Two separate vacuum lines must pass from a fixed hub into a spindle that turns without end, at 1.65 rpm. Design the fixed half of this joint. Distances run outward from the hub's end face.

- Hub: bore 67.96 mm, and four M5 threads on an 84 mm circle, at top, bottom and both sides.
- Spindle nose: 34.9 mm in diameter from 7 to 77, with an air hole for line 1 at 30 and for line 2 at 60. Up to 7 the spindle has a 40 mm thread; at 77 a 41 mm washer is screwed to its end and turns with it.
- A locknut and its tab washer, 62 mm across, turn with the spindle from inside the hub out to 5.3.
- Each line leaves by a G1/4 port, 45 degrees to either side of straight down.
- Vacuum is -70 kPa. A worn seal must not join the two lines.
- Outdoor use; 60 a year.

Concentricity decides whether the seals last, so pilot, bore, grooves and channels are all turned in one holding. Aluminium 6061 suffices at this pressure, and anodising protects it.

A 67.92 mm pilot enters the hub by 4.5 mm. Inside it a 64 mm recess, which runs out to 12, clears the locknut and tab washer. The 35.2 mm bore runs 0.15 mm clear of the nose, so only rubber touches it.

Ring channels at 30 and 60, each 10 mm wide and 48 across, meet the spindle's air holes at any angle. Each channel has its own two O-ring grooves, at 20 and 40, and at 50 and 70. The 40 mm groove leaves 2.55 mm for a 3 mm ring, a squeeze of 15%. Between the pairs a 3 mm vent opens downward, so a worn ring leaks to air and not into the other line.

The 74 mm body leaves 13 mm outside the channels for the G1/4 threads. Being round, it gives a sealing washer no flat seat, so the fittings must go in with thread sealant. A 94 mm flange, 8 thick, takes the screws.

The model, in CadQuery:

```python
"""Union housing. z runs outward from the hub's end face, and x points straight down."""

import cadquery as cq

G14 = (13.16, 1.337)
BEARING_D = 68
SEAT_BORE = BEARING_D - 0.04
MB_TIP_D = 62
UNION_D, UNION_L, UNION_FLANGE_D, UNION_FLANGE_T, UNION_PCD, UNION_PORTS = 74, 76, 94, 8, 84, (315, 45)
RING_Z, RING_GROOVE_D, RING_GROOVE_W, CHANNEL_Z, CHANNEL_D, CHANNEL_W = (20, 40, 50, 70), 40, 4, (30, 60), 48, 10
UNION_BORE, UNION_VENT_D = 35.2, 3


def turned(profile, plane="XZ"):
    """Revolves a list of (radius, height) about the plane's y axis."""
    return cq.Workplane(plane).polyline(profile).close().revolve(360, (0, 0, 0), (0, 1, 0))


def drilled(angle, z, d, depth, thread=0, thread_depth=0):
    """A blind hole with the drill's point, and its thread at the major diameter."""
    tapped = [(thread / 2, -1), (thread / 2, thread_depth), (d / 2, thread_depth)] if thread else [(d / 2, -1)]
    mouth = cq.Plane(origin=(UNION_D / 2, 0, z), xDir=(0, 1, 0), normal=(0, 0, 1))  # y points toward the axis
    drill = turned([(0, -1), *tapped, (d / 2, depth), (0, depth + 0.3 * d)], mouth)
    return drill.rotate((0, 0, 0), (0, 0, 1), angle)


UNION_PILOT, UNION_RECESS = 4.5, (MB_TIP_D + 2, 12)  # the pilot's land stands 3 deep in the hub's bore, past both lead-ins; the tab washer turns in the recess
UNION_FRONT = [(UNION_D / 2 - 3, UNION_L), (UNION_D / 2, UNION_L - 3), (UNION_D / 2, UNION_FLANGE_T), (UNION_FLANGE_D / 2 - 1, UNION_FLANGE_T), (UNION_FLANGE_D / 2, UNION_FLANGE_T - 1)]
UNION_BACK = [(SEAT_BORE / 2 - 0.5, -UNION_PILOT), (SEAT_BORE / 2 - 0.02, 0.5 - UNION_PILOT), (SEAT_BORE / 2 - 0.02, 0), (UNION_FLANGE_D / 2, 0)]
UNION_INSIDE = [(UNION_RECESS[0] / 2, -UNION_PILOT), (UNION_RECESS[0] / 2, UNION_RECESS[1]), (UNION_BORE / 2 + 1, UNION_RECESS[1]), (UNION_BORE / 2, UNION_RECESS[1] + 2), (UNION_BORE / 2, UNION_L)]
UNION_GROOVES = [(d, w, z) for d, w, places in ((RING_GROOVE_D, RING_GROOVE_W, RING_Z), (CHANNEL_D, CHANNEL_W, CHANNEL_Z)) for z in places]
UNION_HOLES = [(angle, z, 11.8, 15, G14[0], 10) for angle, z in zip(UNION_PORTS, CHANNEL_Z)] + [
    (0, sum(CHANNEL_Z) / 2, UNION_VENT_D, (UNION_D - UNION_BORE) / 2 + 1)]

housing = turned([*UNION_FRONT, *UNION_BACK[::-1], *UNION_INSIDE])
for d, w, z in UNION_GROOVES:
    housing = housing.cut(cq.Workplane("XY", origin=(0, 0, z - w / 2)).circle(d / 2).extrude(w))
housing = housing.cut(
    cq.Workplane("XY").polarArray(UNION_PCD / 2, 0, 360, 4).circle(5.5 / 2).extrude(UNION_FLANGE_T)
)
for hole in UNION_HOLES:
    housing = housing.cut(drilled(*hole))

result = housing
```
